Inside a servo motor, an angle sensor on a circuit board must face a magnet on the shaft's tail, and this carrier holds the board in place at up to 100 °C. All sizes are in mm from the bearing hub's rear face and the shaft axis: the hub has a bore of 29, 2.5 deep down to the bearing, and two M2.5 threads at radius 21.5, at 0° and 180°; three screws with 6.2 washers stand on the same radius at 30°, 150° and 270°. The board, 1.6 thick, lies at height 7, with 2.7 holes over the two threads and 1.7 holes at radius 15.5, at 45° and 200°. A hexagon 13.9 across its corners turns in the middle, up to height 4.7 with its magnet. Yearly need: 20,000.

Sensor and magnet must share an axis, so the carrier centres itself in the bearing's own hub: a pilot of 28.8 mm drops 1.5 mm into the 29 mm bore.

Above it stands a ring 7 mm high with a wall of about 2 mm. At 33 mm across it stays 1.8 mm inside the washers of the three neighbouring screws, and its opening of about 25 mm leaves the turning hexagon free.

The board's screws pass through two posts of 6.6 mm, so they squeeze solid plastic between board and hub and don't bend the ring. A short web ties each post to the ring.

Two pegs of 1.5 mm locate the board. They stand 155° apart, so it fits only one way round.

PBT-GF30 keeps its size at 100 °C. The part is moulded, with slight draft on ring, posts and pegs, and parts at its seating face.

The model, in CadQuery:

```python
"""Encoder carrier. Stands on the bearing hub with its pilot in the bore; two pegs locate the board"""

import math
import cadquery as cq

BOARD_T = 1.6
HUB_HOLE = 29
HUB_SCREW_R = 21.5
CARRIER_ANGLES = (0, 180)
CARRIER_H, CARRIER_WALL, CARRIER_OD, CARRIER_PILOT, POST_D = 7, 2, 33, 1.5, 6.6
PEG_D, PEG_R, PEG_ANGLES = 1.5, 15.5, (45, 200)
CLEARANCE = {2: 2.4, 2.5: 2.9, 3: 3.4}


def polar(radius, angle):
    return radius * math.cos(math.radians(angle)), radius * math.sin(math.radians(angle))


CARRIER_SCREWS = [polar(HUB_SCREW_R, a) for a in CARRIER_ANGLES]
PEGS = [polar(PEG_R, a) for a in PEG_ANGLES]


def cones(points, bottom, top, height, z=0):
    """Upright cones at the points, from their bottom and top radii, standing on the given z."""
    cone = cq.Solid.makeCone(bottom, top, height, pnt=cq.Vector(0, 0, z))
    return cq.Workplane("XY").pushPoints(points).eachpoint(lambda loc: cone.moved(loc), True)


outer, pilot = CARRIER_OD / 2, (HUB_HOLE - 0.2) / 2
ties = (
    cq.Workplane("XY")
    .pushPoints([polar(outer + 1, a) for a in CARRIER_ANGLES])
    .rect(4, CARRIER_WALL)
    .extrude(CARRIER_H - 1, taper=1)
)
carrier = (
    cq.Workplane("XZ")
    .polyline([
        (pilot - 1.7, -CARRIER_PILOT), (pilot - 0.4, -CARRIER_PILOT), (pilot, -CARRIER_PILOT + 0.5), (pilot, 0), (outer + 0.1, 0), (outer, CARRIER_H),
        (outer - CARRIER_WALL + 0.1, CARRIER_H), (outer - CARRIER_WALL, 1.5), (pilot - 1.6, 1.5)])
    .close()
    .revolve(360, (0, 0, 0), (0, 1, 0))
    .union(cones(CARRIER_SCREWS, POST_D / 2, POST_D / 2 - 0.12, CARRIER_H))
    .union(ties)
    .cut(cones(CARRIER_SCREWS, CLEARANCE[2.5] / 2, CLEARANCE[2.5] / 2 + 0.1, CARRIER_H))
    .union(cones(PEGS, PEG_D / 2, PEG_D / 2 - 0.1, BOARD_T, z=CARRIER_H))
)

result = carrier
```
